A servo motor's rotor turns on this part at up to 5000 rpm and gives 3.82 N·m peak, with 196 N across at z = −18 and 68 N along the axis (z runs rearward from the mounting face). The customer's end is 14 h6 from z = −30 to −6, with a 5 × 5 × 18 key that starts 2 mm behind the tip and an M4 thread 15 deep. Behind it come an oil seal for a nominal 15 shaft, its lip near z = −3; a 15 × 35 × 11 bearing at z = 2 to 13, held by a 15 × 1 circlip; a core of 17 bore at z = 18.6 to 64.6 with a 1 mm ring at each end; a 12 × 28 × 8 bearing from z = 76; and an encoder hub with a 1:10 taper, 9 across at z = 88.5, drawn on by an M3 screw. The yearly need is 60,000.

Bending is worst at the relief behind the front bearing: 4.7 N·m on 14.5 mm gives 16 MPa. C45 has ample strength, turns well and can be hardened where the seal runs.

The diameters let everything slide on from an end. The seal track is ground to 14.92 ± 0.02, which leaves 0.05 for the front bearing to pass without scoring it, and a cone leads the seal's lip up from 14. A seal for a 15 shaft needs h11, 14.89 to 15.00: a track of 14.8 would be 0.09 too small, and the lip would press too lightly. A 19 collar stops that bearing on one side and the core's front ring on the other. The core seat is 17.02, a 0.02 press. A press of 0.05 would be too tight: 206,000 × 0.05 / 17 gives 606 MPa at the bore of the core's steel sheets, which yield near 300. At 0.02 the stress is 242 MPa, and the grip still far exceeds the peak torque. Behind the seat a 16 neck ends in the rear bearing's shoulder.

Both bearing seats are 0.008 over nominal for a light press, with reliefs 1 wide where the grinding wheel runs out. Seats and taper are ground between 60° centres in the mouths of the two end threads, so they share one axis.

The keyway is 4.98 wide, tight on the key, 3 deep and open at the tip.

The model, in build123d:

```python
"""Shaft."""

import math
from build123d import *

SHAFT_D, TIP_Z, TIP_CHAMFER, USABLE = 13.995, -30, 1, 24
KEY = 5
KEYWAY_L = 20
KEYWAY_W = 4.98
KEYWAY_DEPTH = 3
TIP_THREAD = (4, 15, 17.5)  # size, depth of thread, depth of drill
PITCH = {2: 0.4, 2.5: 0.45, 3: 0.5, 4: 0.7}
LEAD_IN = 0.4
FRONT_BEARING, FRONT_Z = (15, 35, 11), 2
HUB_Z = FRONT_Z + FRONT_BEARING[2]
CIRCLIP_D = 14.3
CIRCLIP_GROOVE = 1.1
STACK_Z, STACK_L = 18.6, 46  # a stack that gauges too long loses a sheet
STACK_END = STACK_Z + STACK_L
COLLAR_D = 19
CORE_SEAT_D = 17.02  # a 0.02 press; much more would make the core's sheets yield
RING_T = 1
TRACK_D, TRACK_END, TRACK_RAMP = 14.92, -0.9, 0.7  # ground to 0.02 either way: within the seal's h11, yet small enough for the bearing to pass without scoring it
REAR_COLLAR_D, STUB_D, STUB_TAPER, STUB_Z, SHAFT_END = 16, 9, 1 / 10, 88.5, 94
STUB_THREAD = (3, 5.5, 7.5)
CENTRE_ANGLE, TIP_CENTRE_D, STUB_CENTRE_D = 60, 5, 3.8  # the shaft is ground between these centres, in the mouths of its two threads
RELIEF = (1, 0.25)  # width and depth of the grinding reliefs
BEARING_FIT, SEAL_RAMP = 0.008, 1.2  # k5; the cone that the seal slides over
REAR_BEARING, REAR_Z = (12, 28, 8), 76


def slope(degrees):
    return math.tan(math.radians(degrees))


def half_section(*points):
    """A face of (radius, z) points, to be revolved about z; a third number rounds that corner."""
    with BuildSketch(Plane.XZ) as section:
        Polygon(*(p[:2] for p in points), align=None)
        for r, z, corner in (p for p in points if len(p) == 3):
            fillet(section.vertices().sort_by_distance((r, z, 0))[0], corner)
    return section.sketch


def tapped_hole(size, thread_depth, drill_depth):
    """A blind thread with its drilled end, from z = 0 downward."""
    drill = (size - PITCH[size]) / 2
    with BuildPart() as hole:
        revolve(half_section((0, 0), (size / 2, 0), (size / 2, -thread_depth), (drill, -thread_depth), (drill, -drill_depth),
                             (0, -drill_depth - drill * slope(20))), Axis.Z)
    return hole.part


def on_stub(z):
    """A point of the ground taper that centres the encoder's hub."""
    return (STUB_D - STUB_TAPER * (z - STUB_Z)) / 2, z


def centre_hole(mouth):
    """The cone that a centre runs in, from z = 0 downward."""
    with BuildPart() as hole:
        revolve(half_section((0, 0), (mouth / 2, 0), (0, -mouth / 2 / slope(CENTRE_ANGLE / 2))), Axis.Z)
    return hole.part


tip, front, rear = SHAFT_D / 2, (FRONT_BEARING[0] + BEARING_FIT) / 2, (REAR_BEARING[0] + BEARING_FIT) / 2
track, collar, core, neck = TRACK_D / 2, COLLAR_D / 2, CORE_SEAT_D / 2, REAR_COLLAR_D / 2
step, core_end, (wide, deep) = TIP_Z + USABLE, STACK_END + RING_T + 1.5, RELIEF
with BuildPart() as shaft:
    revolve(half_section((0, TIP_Z), (tip - TIP_CHAMFER, TIP_Z), (tip, TIP_Z + TIP_CHAMFER), (tip, step), (track, step + SEAL_RAMP), (track, TRACK_END), (front, TRACK_END + TRACK_RAMP),
                         (front, FRONT_Z - CIRCLIP_GROOVE), (CIRCLIP_D / 2, FRONT_Z - CIRCLIP_GROOVE), (CIRCLIP_D / 2, FRONT_Z), (front, FRONT_Z),
                         (front, HUB_Z - wide), (front - deep, HUB_Z - wide), (front - deep, HUB_Z), (collar, HUB_Z),
                         (collar, STACK_Z - RING_T), (core, STACK_Z - RING_T), (core, core_end - 1), (neck, core_end), (neck, REAR_Z),
                         (rear - deep, REAR_Z), (rear - deep, REAR_Z + wide), (rear, REAR_Z + wide), (rear, STUB_Z - 0.5), (rear - 0.5, STUB_Z),
                         on_stub(STUB_Z), on_stub(SHAFT_END - LEAD_IN), (on_stub(SHAFT_END)[0] - LEAD_IN, SHAFT_END), (0, SHAFT_END)), Axis.Z)
    with BuildSketch(Plane.XZ.offset(KEYWAY_DEPTH - tip)):
        with Locations((0, TIP_Z)):
            SlotOverall(2 * KEYWAY_L, KEYWAY_W, rotation=90)
    extrude(amount=-KEY, mode=Mode.SUBTRACT)
    with Locations(Pos(0, 0, TIP_Z) * Rot(180, 0, 0)):
        add(tapped_hole(*TIP_THREAD), mode=Mode.SUBTRACT)
        add(centre_hole(TIP_CENTRE_D), mode=Mode.SUBTRACT)
    with Locations((0, 0, SHAFT_END)):
        add(tapped_hole(*STUB_THREAD), mode=Mode.SUBTRACT)
        add(centre_hole(STUB_CENTRE_D), mode=Mode.SUBTRACT)

result = shaft.part
```
